- Needed: 2,000 a year, to close the underside of a battery-run bench mixer and carry its cells and electrics.
- Datum: bench z 0, centre of the base x 0, y 0.
- Housing: opening 276 x 91 mm with bowed ends; six screw bosses end at z 6, at x -126.5, -56, 128.5, y ±39.
- Four AA cells (14.3 x 50.3 mm), changed from below; per cell a 6.3 mm fitted spring and two 0.46 mm contacts with 4 mm tabs. Plus buttons are at least 1 mm high. A reversed cell must not connect.
- Lid: 80 x 66 x 2 mm, centre x -91, outside at z 4, M3 screws 72 mm apart.
- Circuit board: underside z 29, centre x -104, holes at ±11, ±23 mm.
- Slide switch: seat z 13, at x -55, y 19, screws 15 mm apart, 3 mm travel, set from below.
- Temperature probe: 4 mm, x -72, y 0, tip z 16.8.
- Four 8 mm feet at x ±116, y ±39.
- Spilt liquid that gets inside must run out.

Bays, posts and plate come out of one open-and-shut mould, in ABS with 2 mm walls.

The bays form a raised box, 15 mm high inside. Its length is one cell, one spring and two contacts: 50.3 + 6.3 + 0.9 = 57.5 mm. Four cells at 15 mm pitch make it 60.4 mm wide. Low ribs under the roof part the cells, and the end walls slope at the mouth to lead them in.

Beside each plus contact a shoulder stands 0.6 mm in front of the metal. A 1 mm button reaches past it; the flat base of a reversed cell does not.

Slots in the roof pass the contacts' tabs, and a hole between the middle cells takes the probe. The board stands on four posts 6 mm above the roof. Two more posts carry the switch, over a window for its knob. Bosses of 7.4 mm take threaded inserts, since the lid is opened repeatedly.

The bays' centre lies at x -92.8, 1.8 mm off the lid's, to keep the contacts clear of two of the board's posts. At the bays' -x end the tabs at y ±22.5 fold inward over the roof. With the bays centred on the lid they would reach x -116.3, but the feet of the posts at x -115 reach out to x -117.4, so they would collide by 1.1 mm. With the shift the tabs end at x -118.1, which leaves a gap of 0.7 mm. It also leaves 1.8 mm of plastic between the bays' mouth and the nearer insert's hole, about as much as the boss has round it.

Rings 1.5 mm high locate the feet. Two 3.5 mm holes, both clear of the bays, drain liquid.

CAD program (CadQuery, mm):

```python
"""Bottom plate."""

from math import radians, sqrt, tan
import cadquery as cq

LENGTH = 281
WIDTH = 96
SKIRT_Z = 4
WALL, DRAFT = 2.5, 1
END_R = 165
PLATE_SCREWS = [(x, y) for x in (-126.5, -56, 128.5) for y in (-39, 39)]
PLATE_T, PLATE_HOLE_D = 2, 3.5
FEET, FOOT_D = [(x, y) for x in (-116, 116) for y in (-39, 39)], 8
# For four AA cells; off the lid's centre, so that the contacts' tabs clear the board's posts
BAY_X, BAY_L, BAY_W, BAY_H = -92.8, 57.5, 60.4, 15
CELL_PITCH = 15
LID_X = -91
LID_L = 80
LID_W = 66
LID_R = 4
LID_SCREWS = 72
CONTACT_T = 0.46
CONTACT_W = 6.6
TAB_W = 4
RAMP_H = 3.3
RAMP_ANGLE = 25
SHOULDER = 0.6
SENSOR_X = -72
SENSOR_D = 4
DRAINS = [(-46.5, 0), (128, 0)]
SELECTOR_X = -55
SELECTOR_Y = 19
SELECTOR_Z = 13
SELECTOR_HOLES = 15
SELECTOR_TRAVEL = 3
BOARD_X = -104
BOARD_Z = 29
BOARD_HOLES = [(x, y) for x in (-11, 11) for y in (-23, 23)]
SLOPE = tan(radians(DRAFT))
PLATE_Z = SKIRT_Z + PLATE_T
ROOF_Z = PLATE_Z + BAY_H
CELL_REACH = BAY_L / 2 - CONTACT_T
RAMP_L = RAMP_H * tan(radians(RAMP_ANGLE))
CELLS = [((i - 1.5) * CELL_PITCH, (-1) ** i) for i in range(4)]  # each cell's y, and the way its plus points
INSERTS = [(LID_X + side * LID_SCREWS / 2, 0) for side in (-1, 1)]
SELECTOR_SCREWS = [(SELECTOR_X, SELECTOR_Y + side * SELECTOR_HOLES / 2) for side in (-1, 1)]
BOARD_SCREWS = [(BOARD_X + x, y) for x, y in BOARD_HOLES]


def cell_box(grow, height):
    return (
        cq.Workplane("XY", origin=(BAY_X, 0, PLATE_Z))
        .rect(BAY_L + 2 * (grow + BAY_H * SLOPE), BAY_W + 2 * (grow + BAY_H * SLOPE))
        .extrude(height, taper=DRAFT)
    )


def compartment():
    """The lid's recess and the four bays"""
    # beside each plus contact: it keeps a reversed cell's flat base off it
    top_x = -SHOULDER - BAY_H / 2 * SLOPE
    foot_x = -SHOULDER + BAY_H / 2 * SLOPE
    foot_y = 3.8 / 2 - BAY_H * SLOPE
    shoulder = (
        cq.Workplane("XZ", origin=(0, 0, PLATE_Z))
        .polyline([
            (foot_x + RAMP_L, 0),
            (top_x + 3.5, 0),
            (top_x + 3.5, BAY_H),
            (top_x, BAY_H),
            (foot_x - RAMP_H * SLOPE, RAMP_H),
        ])
        .close()
        .extrude(3.8, both=True)
        .intersect(
            cq.Workplane("YZ", origin=(0, 0, PLATE_Z))
            .polyline([(-foot_y, 0), (foot_y, 0), (3.8 / 2, BAY_H), (-3.8 / 2, BAY_H)])
            .close()
            .extrude(5, both=True)
        )
    )
    room = (
        cq.Workplane("XY", origin=(LID_X, 0, SKIRT_Z))
        .rect(LID_L + 0.6, LID_W + 0.6)
        .extrude(PLATE_T)
        .edges("|Z")
        .fillet(LID_R + 0.3)
        .union(cell_box(0, BAY_H))
    )
    ramp_top = BAY_L / 2 + 0.15
    ramps = (
        cq.Workplane("XZ", origin=(BAY_X, 0, PLATE_Z))
        .polyline([(-ramp_top - RAMP_L, 0), (ramp_top + RAMP_L, 0), (ramp_top, RAMP_H), (-ramp_top, RAMP_H)])
        .close()
        .extrude(BAY_W / 2, both=True)
    )
    room = room.union(ramps)
    for y, way in CELLS:
        room = room.cut(
            shoulder.rotate((0, 0, 0), (0, 0, 1), 90 - 90 * way)
            .translate((BAY_X + way * CELL_REACH, y + CONTACT_W / 2 + 2.1, 0))
        )
    rib = (
        cq.Workplane("XY", origin=(BAY_X, 0, ROOF_Z - 4.5))
        .rect(BAY_L - 8 - 2 * 4.5 * SLOPE, 1.3 - 2 * 4.5 * SLOPE)
        .workplane(offset=4.5)
        .rect(BAY_L - 8, 1.3)
        .loft(ruled=True)
    )
    for i in (-1, 0, 1):
        room = room.cut(rib.translate((0, i * CELL_PITCH, 0)))
    sensor = cq.Solid.makeCone(SENSOR_D / 2 + 0.6, SENSOR_D / 2 + 0.5, 5, cq.Vector(SENSOR_X, 0, ROOF_Z - 5))
    return room.union(cq.Workplane(obj=sensor))


half_w = WIDTH / 2 - WALL - 0.4
end_x, end_r = LENGTH / 2 - WALL - 0.5, END_R - WALL - 0.5
corner_x = end_x - end_r + sqrt(end_r**2 - half_w**2)
plate = (
    cq.Workplane("XY", origin=(0, 0, SKIRT_Z))
    .moveTo(corner_x, -half_w)
    .threePointArc((end_x, 0), (corner_x, half_w))
    .lineTo(-corner_x, half_w)
    .threePointArc((-end_x, 0), (-corner_x, -half_w))
    .close()
    .extrude(PLATE_T)
    .edges("|Z")
    .fillet(2)
)
plate = plate.cut(
    cq.Workplane("XY", origin=(0, 0, SKIRT_Z))
    .pushPoints(PLATE_SCREWS + DRAINS)
    .circle(PLATE_HOLE_D / 2)
    .extrude(PLATE_T)
)
plate = plate.union(
    cq.Workplane("XY", origin=(LID_X, 0, PLATE_Z))
    .rect(LID_L + 2 * PLATE_T, LID_W + 2 * PLATE_T)
    .extrude(PLATE_T)
    .edges("|Z")
    .fillet(LID_R + PLATE_T)
)
plate = plate.union(cell_box(PLATE_T, BAY_H + PLATE_T)).cut(compartment())

# Bosses for the inserts, the selector and the board
deck, roof = PLATE_Z + PLATE_T, ROOF_Z + PLATE_T
for spots, d, hole, foot, top in (
    (INSERTS, 7.4, 4, deck, deck + 3.5),
    (SELECTOR_SCREWS, 4.6, 1.7, deck, SELECTOR_Z),
    (BOARD_SCREWS, 4.6, 1.7, roof, BOARD_Z),
):
    for x, y in spots:
        boss = cq.Solid.makeCone(d / 2 + (top - foot) * SLOPE, d / 2, top - foot, cq.Vector(x, y, foot))
        plate = plate.union(cq.Workplane(obj=boss))
    plate = plate.cut(cq.Workplane("XY", origin=(0, 0, top)).pushPoints(spots).circle(hole / 2).extrude(-7))

# Window for the selector's knob, hole for the sensor, slots for the contacts' tabs
plate = plate.cut(
    cq.Workplane("XY", origin=(SELECTOR_X, SELECTOR_Y, PLATE_Z))
    .rect(3.6, 3.6 + SELECTOR_TRAVEL)
    .extrude(PLATE_T)
)
plate = plate.cut(
    cq.Workplane("XY", origin=(SENSOR_X, 0, ROOF_Z)).circle(SENSOR_D / 2 + 0.05).extrude(PLATE_T)
)
plate = plate.cut(
    cq.Workplane("XY", origin=(BAY_X, 0, ROOF_Z))
    .rarray(BAY_L - 1, CELL_PITCH, 2, 4)
    .rect(1, TAB_W + 0.3)
    .extrude(PLATE_T)
)

# Rings round the feet
plate = plate.union(
    cq.Workplane("XY", origin=(0, 0, SKIRT_Z))
    .pushPoints(FEET)
    .circle(FOOT_D / 2 + 1.5)
    .circle(FOOT_D / 2 + 0.2)
    .extrude(-1.5)
)

result = plate
```
